Three wrist motors sit side by side inside a robot's elbow and drive three gears on one common axis. Design the plate that holds them.

Datums are that axis and the elbow's mouth face. Each motor has a 90 mm square flange, an 80 mm pilot 4 mm high and M6 holes on a 100 mm circle. Each 24-tooth pinion meshes with a 36-tooth gear, module 2. The motors lie on the elbow side, at bearings of 40°, 140° and 244°. The innermost shaft ends here in a 15 x 28 x 7 mm ball bearing, 4.5 to 11.5 mm above the mouth face, which must hold it both ways. The first gear begins 17.5 mm above that face.

A gear case, about 230 x 235 mm, is bolted through your plate to the elbow with M8 screws, and the whole forearm hangs on it. Its grease must not reach the motors. 150 a year.

Gear centres come first: 2 x (24 + 36) / 2 = 60 mm from the axis to each motor. At the given bearings the square flanges just miss each other, by about 2 mm.

That leaves thin bridges. Between an 80 mm pilot bore and the bearing's seat only 60 - 40 - 14 = 6 mm remains, so I mill the plate from 7075 rather than cast it. It is 15 mm thick and stays clear of the first gear.

The forearm's load passes through as clamping pressure between elbow and gear case, held by seven M8 screws. Two 8 mm dowel holes line all three up.

Each motor would have one screw almost on the central bearing. I leave that one out and use three, which is ample for a small motor.

The bearing drops into a blind seat with a circlip groove above it, and a thin floor keeps grease in. A chamfer at each pilot bore takes an O-ring for the same reason. That shuts only the gap round the pilot: the bores are open to the gears, so grease still reaches each motor's face and shaft. The motors must therefore be ordered with a lip seal on the shaft.

CAD program (OpenSCAD, mm):

```openscad
// Motor plate. The gears' common axis is z; the elbow's mouth face lies at z = 98, and the gear case is on the +z side.

$fn = 192;
eps = 0.01;

CLEARANCE_M8 = 9;  // ISO 273 medium
BEARING_FIT = 0.01;  // M7 in aluminium, which is warmed to take the ring
LEAD_IN = 0.5;

WRIST_MOTOR_PILOT = 80;
WRIST_MOTOR_CIRCLE = 100;
WRIST_MOTOR_M = 6;
MOTOR_CORD = 1.5;
MOTOR_CRUSH = 1.4 * MOTOR_CORD;  // The chamfer at a pilot's mouth that squeezes its O-ring by 18% and is 80% full
J4_MODULE = 2;
J4_PINION_TEETH = 24;
J4_GEAR_TEETH = 36;
CIRCLIP_GROOVE = 29.4;
CIRCLIP_SLOT = 1.3;
SMALL_BEARING = [15, 28, 7];
SMALL_SEAT = SMALL_BEARING[1] - BEARING_FIT;
SHAFT_SPACER = 6;
BEARING_RELIEF = 23;
PLATE_Z = 98;
CASE_Z = 113;
CASE_PLAN = [[115, 113, 16], [-115, 113, 16], [-115, -72, 20], [-88, -122, 20], [22, -122, 20], [115, -20, 20]];  // x, y, radius
CASE_SCREWS = [[102, 100], [0, 103], [-102, 100], [-105, 0], [-90, -82], [-25, -112], [105, -10]];
CASE_DOWELS = [[60, 98], [-96, -50]];
DOWEL_D = 8;
MOTOR_BEARINGS = [40, 140, 244];  // J4, J5, J6
MOTOR_SPOTS = [for (bearing = MOTOR_BEARINGS) polar(J4_MODULE * (J4_GEAR_TEETH + J4_PINION_TEETH) / 2, bearing)];
J6_GEAR_Z = 115.5;
WRIST_MOTOR_SCREWS = [
    for (spot = MOTOR_SPOTS, angle = [45 : 90 : 315])
        let (p = spot + polar(WRIST_MOTOR_CIRCLE / 2, angle))
            if (norm(p) > 25) p
];
SHAFT_BEARING_Z = J6_GEAR_Z - SHAFT_SPACER - SMALL_BEARING[2];
SHAFT_Z = SHAFT_BEARING_Z - 2.3;
PLATE_FLOOR = SHAFT_Z - LEAD_IN;

function polar(r, angle) = r * [cos(angle), sin(angle)];

function heading(a, b) = atan2(b[1] - a[1], b[0] - a[0]);

// The arc that rounds a corner (x, y, radius) of a convex, counterclockwise outline.
function corner(before, at, after, steps = 24) =
    let (
        start = heading(before, at) - 90,
        turn = (heading(at, after) - 90 - start + 360) % 360,
        r = at[2],
        centre = [at[0], at[1]] - polar(r / cos(turn / 2), start + turn / 2)
    )
    [for (k = [0 : steps]) centre + polar(r, start + turn * k / steps)];

module outline(points) {
    n = len(points);
    polygon([
        for (i = [0 : n - 1])
            each corner(points[(i + n - 1) % n], points[i], points[(i + 1) % n])
    ]);
}

// A flat-bottomed bore down from z = 0, with a chamfer at its mouth.
module seat(d, depth, edge = LEAD_IN) {
    rotate_extrude()
        polygon([[0, -depth], [d / 2, -depth], [d / 2, -edge], [d / 2 + edge + eps, eps], [0, eps]]);
}

module disc(d, z0, z1) {
    translate([0, 0, z0])
        cylinder(d = d, h = z1 - z0);
}

module drill(spots, d) {
    for (spot = spots)
        translate(spot)
            disc(d, PLATE_Z - 1, CASE_Z + 1);
}

difference() {
    translate([0, 0, PLATE_Z])
        linear_extrude(CASE_Z - PLATE_Z)
            outline(CASE_PLAN);

    // Motor pilots, each with its O-ring's chamfer
    for (spot = MOTOR_SPOTS)
        translate([spot[0], spot[1], PLATE_Z])
            mirror([0, 0, 1])
                seat(WRIST_MOTOR_PILOT, CASE_Z - PLATE_Z + 1, MOTOR_CRUSH);

    // Shaft bearing, its relief and its circlip's groove
    translate([0, 0, CASE_Z])
        seat(SMALL_SEAT, CASE_Z - SHAFT_BEARING_Z);
    disc(BEARING_RELIEF, PLATE_FLOOR, SHAFT_BEARING_Z + 1);
    translate([0, 0, SHAFT_BEARING_Z + SMALL_BEARING[2]])
        cylinder(d = CIRCLIP_GROOVE, h = CIRCLIP_SLOT);

    drill(CASE_SCREWS, CLEARANCE_M8);
    drill(CASE_DOWELS, DOWEL_D);
    drill(WRIST_MOTOR_SCREWS, WRIST_MOTOR_M);
}
```
